This nut pushes an ER25 collet into its socket and pulls it out again. Measure forwards from the end of the chuck's nose.

The nose has an M32 × 1.5 thread from 0 back to -11.5, an undercut behind it, and a 42 mm shoulder at -14. The open collet's front face is at 11.7. Its head is a cone of 30 degrees a side, 20.2 mm across at the front and 25.6 mm at the back, which lies at 6.7. A groove 22 mm across and 3.1 mm wide follows. The collet closes by 1 mm and sinks 3.6 mm; its slit head may be sprung in by 1 mm at most.

The spanner fits a 42 mm round nut and has six teeth, 6 mm wide, for slots 3 mm deep. It applies 104 N m, giving 20 kN of push. A stuck collet may need 2.8 kN to free it. The chuck runs wet at 15,000 rpm and may be 5 g mm out of balance in all. We need 3,000 a year.

The push needs a hard seat at the collet's own 30 degrees, so the nut is turned from 42CrMo4 bar, hardened, and ground on seat and thread. Phosphate and oil protect it from coolant.

At 20 mm long, its rear face stands 5 mm from the shoulder. The collet needs 3.56 mm in the socket and 0.87 mm in the seat, so about 0.6 mm remains.

For pulling, a 1.2 mm lip sits in the collet's groove. Its 25.1 mm bore makes the head spring in by only 0.5 mm, and lies 1.2 mm off centre, so that one side overlaps the head by 1.45 mm. A concentric lip with that catch would ask for 2.9 mm of spring. The lip is 5.6 g mm out of balance; two 2.5 mm holes in the rear face cancel it.

The six slots are 6.5 mm wide and 3 mm deep. They leave 1.85 mm of wall at the thread relief.

The model, in CadQuery:

```python
"""Clamping nut, along Z with its front toward +Z. Z = 0 is its front face, 11 mm ahead of the nose's end.

SHOULDER_Z, MOUTH_Z, NUT_Z and COLLET_Z count from the gauge line of the chuck's taper, 88.5 mm behind the nose's end.
"""

import cadquery as cq
from math import radians, tan

ROOT_ROUND = 0.5
SHOULDER_Z = 74.5
THREAD_D = 32
THREAD_L = 14
MOUTH_Z = SHOULDER_Z + THREAD_L
MOUTH_CHAMFER = 0.3
COLLET_D = 26
COLLET_GAUGE = 11.7
HEAD_D = 25.6
HEAD_L = 5
SEAT_ANGLE = 30
SEAT_SLOPE = tan(radians(SEAT_ANGLE))
NUT_D, NUT_L, NUT_FACE_D, NUT_BEVEL, NUT_CHAMFER = 42, 20, 31, 3.2, 0.8
SPANNER_SLOTS, SPANNER_W, SPANNER_DEPTH, SPANNER_L = 6, 6.5, 3, 13  # then a run-out at 45 degrees
OPENING_D, RECESS_D, RECESS_Z = 21.5, 27.6, -2.6
LIP_FRONT, LIP_BACK, LIP_OFFSET, LIP_CHAMFER = -4.6, -5.8, 1.2, 0.3  # off-centre extractor lip
CATCH = 0.5  # the collet's head springs in by so much to pass the lip, and is then captive
LIP_D = HEAD_D - CATCH
RELIEF_D, RELIEF_W = 32.3, 3  # at the thread's inner end
TRIM_D, TRIM_DEPTH, TRIM_R, TRIM_ANGLE = 2.5, 4.5, 18.5, 30  # two holes in the rear face balance the lip
STROKE = 5  # gap to the shoulder: the nut stands on an open collet, not run home to a gap of 0.6
NUT_Z, COLLET_Z = SHOULDER_Z + STROKE + NUT_L, MOUTH_Z + COLLET_GAUGE


def head_r(z):
    """Radius of the collet's front cone."""
    return COLLET_D / 2 - (z + HEAD_L) * SEAT_SLOPE


SEAT = [(head_r(NUT_Z - COLLET_Z + RECESS_Z), RECESS_Z),
        (OPENING_D / 2, (head_r(NUT_Z - COLLET_Z) - OPENING_D / 2) / SEAT_SLOPE)]


def corners(*points):
    """Selector of the sketch's vertices at these (r, z)."""
    nearest = [cq.selectors.NearestToPointSelector((r, z, 0)) for r, z in points]
    return sum(nearest[1:], nearest[0])


profile = [(NUT_D / 2, -NUT_L), (NUT_D / 2, -NUT_BEVEL), (NUT_FACE_D / 2, 0), (OPENING_D / 2, 0), *SEAT[::-1],
           (RECESS_D / 2, RECESS_Z), (RECESS_D / 2, LIP_FRONT), (0, LIP_FRONT), (0, LIP_BACK),
           (RELIEF_D / 2, LIP_BACK), (RELIEF_D / 2, LIP_BACK - RELIEF_W), (THREAD_D / 2, LIP_BACK - RELIEF_W),
           (THREAD_D / 2, -NUT_L)]
half = (
    cq.Sketch()
    .polygon(profile + profile[:1])
    .vertices(corners((NUT_D / 2, -NUT_L))).chamfer(NUT_CHAMFER).reset()
    .vertices(corners((THREAD_D / 2, -NUT_L))).chamfer(MOUTH_CHAMFER).reset()
    .vertices(corners((RECESS_D / 2, RECESS_Z), (RECESS_D / 2, LIP_FRONT), (RELIEF_D / 2, LIP_BACK)))
    .fillet(ROOT_ROUND).reset()
)
nut = cq.Workplane("XZ").placeSketch(half).revolve(360, (0, 0, 0), (0, 1, 0))

# The off-centre bore leaves the lip on the +X side
bore = (
    cq.Workplane("XY", origin=(-LIP_OFFSET, 0, LIP_BACK))
    .circle(LIP_D / 2)
    .extrude(LIP_FRONT - LIP_BACK + ROOT_ROUND)
)
nut = (
    nut.cut(bore)
    .edges(cq.selectors.NearestToPointSelector((-LIP_OFFSET, 0, LIP_BACK)))
    .chamfer(LIP_CHAMFER)
)
trim = (
    cq.Workplane("XY", origin=(0, 0, -NUT_L))
    .polarArray(TRIM_R, -TRIM_ANGLE, 2 * TRIM_ANGLE, 2)
    .circle(TRIM_D / 2)
    .extrude(TRIM_DEPTH)
)
nut = nut.cut(trim)

# Spanner slots
outline = (
    cq.Workplane("YZ", origin=(NUT_D / 2 - SPANNER_DEPTH, 0, 0))
    .slot2D(2 * SPANNER_L, SPANNER_W, 90)
    .val()
)
run_out = cq.Vector(1, 0, -1).normalized() * (2 * SPANNER_DEPTH)
slot = (
    cq.Workplane(obj=cq.Solid.extrudeLinear(outline, [], run_out))
    .edges("<X")
    .fillet(ROOT_ROUND)
)
for i in range(SPANNER_SLOTS):
    nut = nut.cut(slot.rotate((0, 0, 0), (0, 0, 1), i * 360 / SPANNER_SLOTS))

result = nut
```
